Crumbs and grains fall through a rice machine's mechanism and must be caught in a tray that slides out to the front. Datum: x from the middle, y from the machine's front, z above the counter, in mm.

- Slides on a flat steel base at z 23, between walls at x ±129.
- The base has two openings below, x 15 to 105 on each side and y 50 to 267, which the tray must cover.
- Moving parts above come down to z 32.5, and the tray passes under them.
- At the front a moulded panel bears on the tray at y 16. Two 2.9 mm screws go through from behind at x ±70, z 34.
- At the rear a magnetic catch of 20 N, 26 wide and 8 high, faces forward at y 302, x −42, and stops the drawer there.
- Washed daily. 1,000 needed each year.

The catch decides the material. Common 304 stainless is hardly magnetic, so the tray is ferritic 430, which the magnet holds directly and which still stands daily washing.

It is cut by laser from 0.8 mm sheet and bent up on four sides. The outside is 255 × 286 mm, with 1.5 mm to each wall, and it covers both openings.

Sides and rear are 8 mm high. They reach z 31, which passes 1.5 mm under the lowest moving part, and the rear wall covers nearly the full face of the catch.

The front wall never passes under the mechanism, so it can be taller. It rises to z 42 over a width of 204 mm and has two 3.2 mm clearance holes for the panel's screws.

The corners stay open by a small relief. That is good enough for crumbs, but the tray won't hold liquid.

The part in build123d (millimetres):

```python
"""Crumb tray. Runs between the side plates, under the lifter and both pinions; of ferritic steel, so that the catch holds its rear wall."""

import math
from build123d import *

DRAWER_BACK = 16
DRAWER_SCREWS = [(-70, 34), (70, 34)]
CUT = Mode.SUBTRACT
PLATE_T = 3
FOOT_H = 20
FLOOR_Z = FOOT_H + PLATE_T
CRUMB_X = 127.5
CRUMB_Y = 302
CRUMB_T = 0.8


def outline(*corners):
    """A face through corners (u, v), or (u, v, radius) where the corner is rounded."""
    points, ends, edges = [Vector(c[0], c[1]) for c in corners], [], []
    for k, corner in enumerate(corners):
        p, radius = points[k], corner[2] if len(corner) > 2 else 0
        back, on = (points[k - 1] - p).normalized(), (points[(k + 1) % len(points)] - p).normalized()
        half = math.radians(back.get_angle(on)) / 2
        ends.append((p + back * (radius / math.tan(half)), p + on * (radius / math.tan(half))))
        if radius:
            edges.append(Edge.make_three_point_arc(ends[k][0], p + (back + on).normalized() * (radius / math.sin(half) - radius), ends[k][1]))
        edges.append(k)
    lines = {k: (ends[k][1], ends[(k + 1) % len(ends)][0]) for k in range(len(ends))}
    return Face(Wire([Edge.make_line(*lines[e]) if isinstance(e, int) else e for e in edges if not isinstance(e, int) or (lines[e][0] - lines[e][1]).length > 1e-6]))


def disc(at, d):
    return Face(Wire.make_circle(d / 2)).translate((*at, 0))


def folded(t, *line):
    """The section of bent sheet: t thick to the left of the line, inner radius t."""
    points, near, far = [Vector(*p) for p in line], [], []
    ways = [(b - a).normalized() for a, b in zip(points, points[1:])]
    for p, a, b in zip(points, [ways[0], *ways], [*ways, ways[-1]]):
        q, turn = p + Vector(-(a + b).Y, (a + b).X) * (t / (1 + a.dot(b))), a.cross(b).Z
        radii = (0, 0) if abs(turn) < 1e-6 else (2 * t, t) if turn > 0 else (t, 2 * t)
        near.append((p.X, p.Y, radii[0]))
        far.append((q.X, q.Y, radii[1]))
    return outline(*near, *far[::-1])


def at_x(face, x):
    return Plane.YZ.offset(x) * face


def at_y(face, y):
    return Plane.XZ.offset(-y) * face


def several(faces):
    return faces if isinstance(faces, list) else [faces]


def extrude_x(faces, x0, x1, mode=Mode.ADD):
    """Extrudes sketches drawn in (y, z); extrude_y takes (x, z)."""
    extrude([at_x(f, x0) for f in several(faces)], x1 - x0, dir=(1, 0, 0), mode=mode)


def extrude_y(faces, y0, y1, mode=Mode.ADD):
    extrude([at_y(f, y0) for f in several(faces)], y1 - y0, dir=(0, 1, 0), mode=mode)


def discs(places, d):
    return [disc(p, d) for p in places]


x, rim = CRUMB_X, FLOOR_Z + 8
with BuildPart() as tray:
    extrude_y(folded(CRUMB_T, (-x, rim), (-x, FLOOR_Z), (x, FLOOR_Z), (x, rim)), DRAWER_BACK + 2.5, CRUMB_Y - 2.5)
    extrude_x(folded(CRUMB_T, (DRAWER_BACK, rim), (DRAWER_BACK, FLOOR_Z), (CRUMB_Y, FLOOR_Z), (CRUMB_Y, rim)), 2.5 - x, x - 2.5)
    extrude_y(outline((-102, rim), (102, rim), (102, 42, 2), (-102, 42, 2)), DRAWER_BACK, DRAWER_BACK + CRUMB_T)
    extrude_y(discs(DRAWER_SCREWS, 3.2), DRAWER_BACK, DRAWER_BACK + CRUMB_T, CUT)

result = tray.part
```
